A robot's computer and its network switch need a common mount on two upright posts, 25 mm square and 120 mm between centres, whose front faces have M5 threads 353 and 491 mm above the floor. The computer (164 × 116 × 55 mm, 1.3 kg, fanless, 35 W) goes in front, centred 426 mm up, with fixing ears 176 mm apart across. The switch (84 mm wide, 112 high, 28 deep, 0.26 kg) goes behind it in the 95 mm between the posts, with ears 124 mm apart vertically. Below, the battery is lifted until its top is 356 mm up and then slid out sideways, 10 mm ahead of the posts. Above 464 mm two frame angles on the posts' outer sides leave only 145 mm of width, but where the computer stands their sloping front ends start only at 490 mm. The robot shakes on stone floors, and 100 mounts are needed each year.

One plate between computer and switch carries both, so a single laser-cut panel is enough. I use 4 mm 5052-H32: it bends well, spreads some of the fanless computer's heat, and is thick enough to be tapped M4 directly. That saves loose nuts behind the panel.

The panel is 224 mm wide, so the computer's ears sit on metal with room to spare at their screws. Only their top 20 mm, above 464 mm, hang free. A lip on each side is bent back past the posts and reaches 20 mm behind the panel. It stiffens the overhanging sides against shaking and takes no room in front.

Above 464 mm the panel narrows to a 140 mm tongue, which rises between the frame angles to the upper screws and the switch's upper ear. Its lower edge is 344 mm up. The battery passes in front of it there, because the panel is only 4 mm thick and the computer starts at 368 mm.

The part in OpenSCAD (millimetres):

```openscad
// Computer tray, drawn lying down: y is the height above the floor, x = 0 lies midway between the posts, and z points forward from the panel's front face.

$fn = 96;
eps = 0.01;

SIDES = [1, -1];  // left, right
CLEAR_5 = 5.5;

POST_PITCH = [160, 120];
TRAY_T = 4;
COMPUTER_TRAY_SIZE = [224, 344, 500];
COMPUTER_TRAY_HOLES = [353, 491];
TRAY_TONGUE = [140, 36];  // the tongue rises between the frame angles
LIP = 24;
COMPUTER = [164, 116, 55];
COMPUTER_AT = [0, 426];
NETWORK = [112, 84, 28];
FOOT = 12;

// The screws in the two mounting ears of a bought unit.
function ears(size) = [for (side = SIDES) [side * (size[0] + FOOT) / 2, 0]];

function tray_screws(heights) = [for (y = heights, side = SIDES) [side * POST_PITCH[1] / 2, y]];

module oblong(length, width, radius) {
    offset(r = radius) offset(delta = -radius)
        square([length, width], center = true);
}

// Holes down through the panel from its face.
module drill(places, diameter, depth) {
    for (at = places)
        translate([at[0], at[1], -depth - eps])
            cylinder(d = diameter, h = depth + 2 * eps);
}

// A block's section below y = 0, with its two upper corners rounded.
module arch(width, height, radius) {
    hull() {
        for (side = SIDES)
            translate([side * (width / 2 - radius), -radius])
                circle(r = radius);
        translate([-width / 2, -height])
            square([width, height - radius]);
    }
}

// The section of bent sheet, with an inner radius of one thickness.
module strip(width, height, thickness) {
    difference() {
        arch(width, height, 2 * thickness);
        translate([0, -thickness])
            arch(width - 2 * thickness, height - thickness + eps, thickness);
    }
}

// A panel with a stiffening lip on each side, toward its back; z = 0 is the face.
module tray(size, heights) {
    difference() {
        translate([0, size[2], 0])
            rotate([90, 0, 0])
                linear_extrude(size[2] - size[1])
                    strip(size[0], LIP, TRAY_T);
        drill(tray_screws(heights), CLEAR_5, TRAY_T);
    }
}

difference() {
    tray(COMPUTER_TRAY_SIZE, COMPUTER_TRAY_HOLES);

    for (side = SIDES)
        translate([side * (TRAY_TONGUE[0] / 2 + 50), COMPUTER_TRAY_SIZE[2], -30])
            linear_extrude(30 + eps)
                oblong(100, 2 * TRAY_TONGUE[1], 5);

    translate(COMPUTER_AT) {
        drill(ears(COMPUTER), 4, TRAY_T);
        rotate([0, 0, 90])
            drill(ears(NETWORK), 4, TRAY_T);
    }
}
```
